A steel cam plate, 11.5 mm thick, slides 8.4 mm between two aluminium cheeks. One of these shoes on each face keeps it straight: 400 a year. Use the rear end of the shoe, on the cam plate's mid-plane, as datum.

Two hardened 4 mm pins stand out of the plate at 5.5 and 15.5 mm, to a height of 16 mm, give or take 0.25. The shoe is held by them alone, and the pins' length must not decide how high it sits. The cheek's inner face is at 10.2 mm. Its groove is 16 mm wide with R4.5 corners, its floor is at 18.1 mm, and its front end is 38.4 mm ahead with the jaws open. At the end of each empty stroke the shoes stop the plate there, sharing 483 N. Sideways a shoe may take 518 N. Greased, up to 40 °C.

The shoe is both a slide and a soft stop, so I choose acetal, milled from plate. It is 30 mm long, which puts its front on the groove's end after exactly 8.4 mm. Half of 483 N on the flat part of that end is under 5 MPa. The straight sides are 21 mm long and 7.2 mm high, so 518 N is about 3.4 MPa on average, and more toward one end.

The width is 15.86 mm. The 0.14 mm of play looks generous, but pressed-in pins and warmth both make acetal grow.

Height is set by a boss, 7 mm across and 4.65 mm long, round the rear pin. The shoe is pressed on until the boss meets the cam plate, which leaves 0.2 mm under the groove's floor. The 3.95 mm holes are blind and end 0.4 mm beyond the nominal pins, so a long pin never bottoms. Corners of R4.5 match the groove.

CAD program (FreeCAD, mm):

```python
"""Guide shoe. Its rear end is x = 0 and its front points to -X. The face toward the cam plate (YOKE below) is z = 0, 10.4 mm from the plate's mid-plane."""

import FreeCAD as App
import Part
from FreeCAD import Vector

LEAD_IN = 0.3
CHEEK_GAP = 20.4
YOKE_T = 11.5
GUIDE_PIN_L = 32
GUIDE_PINS = [(-5.5, 0), (-15.5, 0)]  # the rear pin first
GUIDE_PIN_ROOM = 0.4  # beyond each end: ISO 8734 lets the length stray by 0.5
SHOE_L = 30
SHOE_W = 15.86  # acetal grows with its pins and with warmth
SHOE_T = 7.5
SHOE_R = 4.5
SHOE_LIFT = 0.2  # under the shoe and over it
SHOE_HOLE = 3.95
SHOE_BOSS_D = 7  # round the first pin; the shoe is pressed on until it meets the cam plate
SHOE_Z = CHEEK_GAP / 2 + SHOE_LIFT
SHOE_HOLE_DEPTH = GUIDE_PIN_L / 2 + GUIDE_PIN_ROOM - SHOE_Z
SHOE_BOSS_L = SHOE_Z - YOKE_T / 2


def flat_hole(d, depth, origin, lead=LEAD_IN):
    """A hole with a lead-in and a flat floor; it goes up Z from its origin."""
    mouth = Part.makeCone(d / 2 + lead, d / 2, lead, origin)
    bore = Part.makeCylinder(d / 2, depth - lead, origin + Vector(0, 0, lead))
    return mouth.fuse(bore)


shoe = Part.makeBox(SHOE_L, SHOE_W, SHOE_T, Vector(-SHOE_L, -SHOE_W / 2, 0))
shoe = shoe.makeFillet(SHOE_R, [e for e in shoe.Edges if e.BoundBox.ZLength > SHOE_T / 2])
shoe = shoe.makeChamfer(LEAD_IN, [e for e in shoe.Edges if e.CenterOfMass.z > SHOE_T - 0.01])

boss_at = Vector(*GUIDE_PINS[0], -SHOE_BOSS_L)
shoe = shoe.fuse(Part.makeCylinder(SHOE_BOSS_D / 2, SHOE_BOSS_L, boss_at)).removeSplitter()

for at, boss in zip(GUIDE_PINS, (SHOE_BOSS_L, 0)):
    shoe = shoe.cut(flat_hole(SHOE_HOLE, boss + SHOE_HOLE_DEPTH, Vector(*at, -boss)))

result = shoe
Part.show(result)
```
